Removable cover over the left drive wheel of a floor robot, between the front and rear covers. Datum: the covers' outer face, the floor, and the wheel's axle line (rearwards positive).

- The neighbouring covers end at -102.5 and +152.5 mm. Their lower edges are 27 mm above the floor.
- Two decks end 17 mm inside the outer face: one at height 205 in front, one at 255 behind. The wall between them runs at 45° and ends 17 mm inside too; its line meets the outer face at -28. A separate steel plate, 20 x 48.5 x 1.5 mm, closes the rest of this line and is welded to the cover. Tops are flush, gaps 1 mm.
- The chassis' side lies 1.5 mm inside the outer face, with M5 threads at height 41, at -86 and +139, for hand screws.
- Upper fixing: M5 screws, 12 mm inside the outer face, at -70 and +103, height 193, driven from above.
- The wheel's side runs 7 mm inside the outer face.
- It carries only itself.

With 7 mm to the wheel and 1.5 mm to the chassis, a single skin of 1.5 mm sheet is what fits. DC01 bends and welds well; it is laser cut and powder coated.

The panel is 253 mm long, which leaves a 1 mm gap at each end. At the top it turns inwards in a 16 mm flange, which stiffens the edge and ends 1 mm from the deck. The flange has two levels, 205 and 255 mm, so it is two separate bends. A 1.5 mm slot between them lets each bend freely. At the step the upper flange runs on at 45° to meet the line of the deck's wall. The separate plate is welded in on this line, between the two flanges, and closes the step.

Two notches, 16 mm wide, open the flange above the upper screws, so a driver reaches them from above; separate tabs, welded on later, take those screws. Two 7 mm holes take the hand screws with room to adjust. The cut edges that a hand meets are broken by 0.25 mm.

CAD program (FreeCAD, mm):

```python
"""Left panel. x counts from the robot's middle, so the outer face is at x = 270; y counts rearwards from the axle line, z up from the floor."""

import math

import FreeCAD as App
import Part
from FreeCAD import Vector

WIDTH = 540
SHEET = 1.5
SEAM = 1
EDGE_BREAK = 0.25  # on cut edges that a hand meets
SKIRT_Z = 27
FRONT_TOP = 205
REAR_TOP = 255
FRONT_SEAM = 102
REAR_SEAM = 152
RIM_W = 16
V_LINE = 298
STEP_Y = WIDTH / 2 - V_LINE
PANEL_NOTCHES, NOTCH = (-70, 103), 16
THUMB_Y, THUMB_Z = (-86, 139), 41


def bent_section(x, y, top, t):
    """The section of a wall with its flange at the top, bent at a radius of t."""
    cx, cz = x - 2 * t, top - 2 * t
    c = math.sqrt(0.5)
    outer = [Vector(x, y, cz), Vector(cx + 2 * t * c, y, cz + 2 * t * c), Vector(cx, y, top)]
    inner = [Vector(cx, y, top - t), Vector(cx + t * c, y, cz + t * c), Vector(x - t, y, cz)]
    foot_out, foot_in = Vector(x, y, SKIRT_Z), Vector(x - t, y, SKIRT_Z)
    rim_top, rim_low = Vector(x - RIM_W, y, top), Vector(x - RIM_W, y, top - t)
    curves = [
        Part.LineSegment(foot_out, outer[0]),
        Part.Arc(*outer),
        Part.LineSegment(outer[2], rim_top),
        Part.LineSegment(rim_top, rim_low),
        Part.LineSegment(rim_low, inner[0]),
        Part.Arc(*inner),
        Part.LineSegment(inner[2], foot_in),
        Part.LineSegment(foot_in, foot_out),
    ]
    return Part.Face(Part.Wire([curve.toShape() for curve in curves]))


def bent_panel():
    """The left one, as it leaves the brake."""
    x, front, rear = WIDTH / 2, -FRONT_SEAM + SEAM / 2, REAR_SEAM - SEAM / 2
    strips = []
    for top, y0, y1 in ((FRONT_TOP, front, STEP_Y - SHEET), (REAR_TOP, STEP_Y, rear)):
        strips.append(bent_section(x, y0, top, SHEET).extrude(Vector(0, y1 - y0, 0)))

    # the wall under the bend's relief
    wall = Part.makeBox(SHEET, SHEET, FRONT_TOP - 3 * SHEET - SKIRT_Z, Vector(x - SHEET, STEP_Y - SHEET, SKIRT_Z))

    # the high flange runs on to the line of the deck's wall
    outline = [
        Vector(x - RIM_W, STEP_Y, REAR_TOP),
        Vector(x - RIM_W, STEP_Y - RIM_W, REAR_TOP),
        Vector(x - 2 * SHEET, STEP_Y - 2 * SHEET, REAR_TOP),
        Vector(x - 2 * SHEET, STEP_Y, REAR_TOP),
    ]
    flange = Part.Face(Part.makePolygon(outline + outline[:1])).extrude(Vector(0, 0, -SHEET))

    panel = strips[0].multiFuse([strips[1], wall, flange]).removeSplitter()

    for y in PANEL_NOTCHES:
        x0, x1 = x - 2 * RIM_W, x - 2 * SHEET - 0.5
        notch = Part.makeBox(x1 - x0, NOTCH, REAR_TOP, Vector(x0, y - NOTCH / 2, FRONT_TOP - SHEET))
        corners = [e for e in notch.Edges if e.BoundBox.ZLength > REAR_TOP / 2]
        panel = panel.cut(notch.makeFillet(1, corners))

    for y in THUMB_Y:
        panel = panel.cut(Part.makeCylinder(7 / 2, SHEET, Vector(x - SHEET, y, THUMB_Z), Vector(1, 0, 0)))
    return panel.Solids[0]


def welded(p):
    # the plate that closes the step is welded here
    return p.z > FRONT_TOP and STEP_Y - 2 * SHEET < p.y < STEP_Y - EDGE_BREAK


blank = bent_panel()

skin = [face for face in blank.Faces if face.Area > 0.7 * SHEET * face.OuterWire.Length]
edges = [edge for face in skin for edge in face.Edges]
cut_edges = [
    edge for edge in edges
    if sum(edge.isSame(other) for other in edges) == 1 and not welded(edge.CenterOfMass)
]
cover = blank.makeChamfer(EDGE_BREAK, cut_edges)

result = cover
Part.show(result)
```
